A bench furnace's heater and tube hang on a steel column, which one fitter bolts from behind to the 1.5 mm rear wall of a sheet-metal control base. This part stands inside that wall and leads the column's load into the base's floor and a cross member. It is welded to the base and to the cross member. Measured from the floor's top face and the wall's inner face, four M6 bolts come through 34 mm either side of centre, 23.5 and 86.5 mm up, and a cable grommet with a 24 mm inner rim sits on the centre line, 54.5 mm up. The cross member's underside is 103 mm up, from 31.5 to 55.5 mm in front of the wall, and a terminal strip starts at 63.5 mm. Floor and wall meet in a bend of 1.5 mm inside radius. The worst load is a 50 N push at the column's top, 995 mm above the lower bolts. We need 300 a year, for dry indoor use.

The push pulls on the upper bolts with 50 N × 995 mm / 63 mm = 790 N, or 395 N each. A 1.5 mm wall would flex under that, so I back it with 3 mm S235, which is eight times as stiff in bending for the same width.

A flat plate would still leave the load in the wall. I bend the plate into a channel 110 mm wide, with cheeks 60 mm deep. They stand on the floor and reach under both edges of the cross member, so they work as gussets. The height of 103 mm fills the space between the two.

Four 8.7 mm holes take pressed-in M6 nuts, so the fitter needs a tool on one side only. The 28 mm hole clears the grommet's rim by 2 mm all round. Along the bottom, 3 mm is cut from the back plate and from the first 9 mm of each cheek, which keeps the part off the bend in the base. Laser and press brake make it without tooling.

The model, in build123d:

```python
"""Doubler. Carries the column's moment into the floor and the rear cross member.

z = 0 is the bench, 21.5 mm below the floor's top face; y = 0 is the wall's inner face, and the part lies toward -y.
"""

from build123d import *

SHEET = 1.5  # casings; bends have an inside radius of one thickness unless another is named
PLATE = 3  # column and doubler
CLINCH = {3: (4.2, 6.3, 1.5), 4: (5.4, 7.9, 2), 5: (6.4, 8.7, 2), 6: (8.7, 11, 4)}  # shank, body, height
GROMMET_ROOM = 28
COLUMN_HOLE_X = 34
COLUMN_BOLTS = (45, 108)
WIRE_Z = 76  # wire way from base to column
BASE_H = 150
FOOT_H = 20
LID_H = 12
RAIL_H = 12
DOUBLER_W = 110
CUT = Mode.SUBTRACT
Z = Vector(0, 0, 1)
BOTH = (-1, 1)


def outline(points, plane=Plane.XY):
    """A sketch through corner points."""
    return plane * Face(Wire.make_polygon(points))


def span(u0, u1, v0, v1, plane=Plane.XY):
    """A rectangular sketch between limits."""
    return outline([(u0, v0), (u1, v0), (u1, v1), (u0, v1)], plane)


def folded(points, thickness, plane=Plane.XY, radii=None):
    """The section of a bent sheet that lies to the left of the points; radii names larger inside radii by point."""
    line = [Vector(p) for p in points]
    normals = [Z.cross(b - a).normalized() for a, b in zip(line, line[1:])]
    pairs = list(zip([normals[0], *normals], [*normals, normals[-1]]))
    other = [p + (a + b) * (thickness / (1 + a.dot(b))) for p, (a, b) in zip(line, pairs)]
    with BuildSketch() as section:
        Polygon(*line, *other[::-1], align=None)
        for k, (a, b) in enumerate(pairs[1:-1], 1):
            radius = (radii or {}).get(k, thickness)
            inner, outer = (other[k], line[k]) if a.cross(b).Z > 0 else (line[k], other[k])
            fillet(section.vertices().sort_by_distance(inner)[0], radius)
            fillet(section.vertices().sort_by_distance(outer)[0], radius + thickness)
    return plane * section.sketch


BOLT_SPOTS = [(s * COLUMN_HOLE_X, z) for z in COLUMN_BOLTS for s in BOTH]

half, foot, top, deep = DOUBLER_W / 2, FOOT_H + SHEET, BASE_H - LID_H - SHEET - RAIL_H, 60
with BuildPart() as doubler:
    extrude(folded([(half, -deep), (half, 0), (-half, 0), (-half, -deep)], PLATE, Plane.XY.offset(foot)), amount=top - foot)
    extrude(span(-3 * PLATE, 0, foot, foot + PLATE, Plane.YZ), amount=half, both=True, mode=CUT)  # clears the bend between the base's floor and wall
    with BuildSketch(Plane.XZ):
        with Locations(*BOLT_SPOTS):
            Circle(CLINCH[6][0] / 2)
        with Locations((0, WIRE_Z)):
            Circle(GROMMET_ROOM / 2)
    extrude(amount=PLATE, mode=CUT)

result = doubler.part
```
